A cover is needed for the back of a micro servo, over the motor's end and the control board. Datum: joint with the main case, middle of its 23 × 10 mm outline; depths run to the rear.

- Main case: a lip 0.5 high enters the cover. Its outline is round-ended, 21.94 × 8.74, but cut off at x = -9.2 and x = 8.
- Screws: four M1.2 at x = ±10.5, y = ±4 come through from the front and reach depth 2.8. They hold the whole servo together.
- Motor: 8 mm, at x = 6.65, ends at depth 4.0; its bare solder tags reach 4.6.
- Board: 8.4 mm wide, x from -9.4 to 2.3, depth 1.1 to 1.9, with soldered parts behind it.
- Insulating film: 0.1 mm, on the inner floor.
- Lead: a rubber seal in the end at x = -11.5, 5.4 mm wide and 4.3 mm deep when free, to be squeezed to 5.2 × 3.9 mm.
- Room: depth up to 6 mm.
- Dust, no water. 1,500 a year.

The screws end in this part, so it needs real threads in very small corners. I mill it from 6061-T6 flat bar, tap it and anodise it black.

The room inside has round ends, which leave the four corners solid: 0.59 mm of metal stands between each thread and the room. The threads are 3.2 mm deep for 2.8 mm of screw, and the drill stops at least 0.85 mm short of the outside.

Over the board, 4.5 mm of depth with a 0.6 mm floor is enough. The same depth over the motor would put the inner floor at 3.9 mm, and the motor ends at 4.0. There the cover steps out by 0.9 mm, at 45 degrees. The floor is then at 4.8 mm, which leaves 0.1 mm between the tags and the film. That is little, so the film matters.

A notch in the end wall, open toward the joint, lets the seal be laid in with its wires already through it.

CAD program (CadQuery, mm):

```python
"""Rear cover."""

import cadquery as cq

CASE_L = 23
CASE_T = 10
REAR_EDGE = 0.25
REAR_H = 4.5
REAR_STEP, STEP_X = 0.9, 1.1  # the rear cover steps out at 45 degrees over the motor
SCREW_X, SCREW_Y = 10.5, 4
CASE_SCREW = 1.2
CASE_TAP_DRILL, CASE_TAP_DEPTH, CASE_DRILL_DEPTH = 0.95, 3.2, 3.65
WALL = 0.6
ROOM_L, ROOM_W = 22, CASE_T - 2 * WALL  # the room inside
CORNER_R = 1.6
GROMMET_W = 5.2
MOTOR_ROOM_FROM = 2.3
SCREWS = [(sx * SCREW_X, sy * SCREW_Y) for sx in (-1, 1) for sy in (-1, 1)]

room = cq.Workplane("XY").slot2D(ROOM_L, ROOM_W).extrude(WALL - REAR_H)

motor_room = (
    cq.Workplane("XY")
    .moveTo(MOTOR_ROOM_FROM, -ROOM_W / 2)
    .lineTo((ROOM_L - ROOM_W) / 2, -ROOM_W / 2)
    .threePointArc((ROOM_L / 2, 0), ((ROOM_L - ROOM_W) / 2, ROOM_W / 2))
    .lineTo(MOTOR_ROOM_FROM, ROOM_W / 2)
    .close()
    .extrude(WALL - REAR_H - REAR_STEP)
    .edges("|Z and <X")
    .fillet(CORNER_R)
)

step = (
    cq.Workplane("XZ")
    .polyline([(-CASE_L, -REAR_H), (-CASE_L, -REAR_H - REAR_STEP), (STEP_X + REAR_STEP, -REAR_H - REAR_STEP), (STEP_X, -REAR_H)])
    .close()
    .extrude(CASE_T, both=True)
)

# the lead's notch
notch = cq.Workplane("XY").center(-CASE_L / 2, 0).rect(GROMMET_W, GROMMET_W).extrude(WALL - REAR_H)

cover = (
    cq.Workplane("XY")
    .rect(CASE_L, CASE_T)
    .extrude(-REAR_H - REAR_STEP)
    .edges("|Z")
    .chamfer(REAR_EDGE)
    .cut(step)
    .cut(room)
    .cut(motor_room)
    .cut(notch)
)

# M1.2
cover = cover.faces(">Z").workplane(origin=(0, 0, 0)).pushPoints(SCREWS).hole(CASE_SCREW, CASE_TAP_DEPTH)
cover = cover.faces(">Z").workplane(origin=(0, 0, 0)).pushPoints(SCREWS).hole(CASE_TAP_DRILL, CASE_DRILL_DEPTH)

result = cover
```
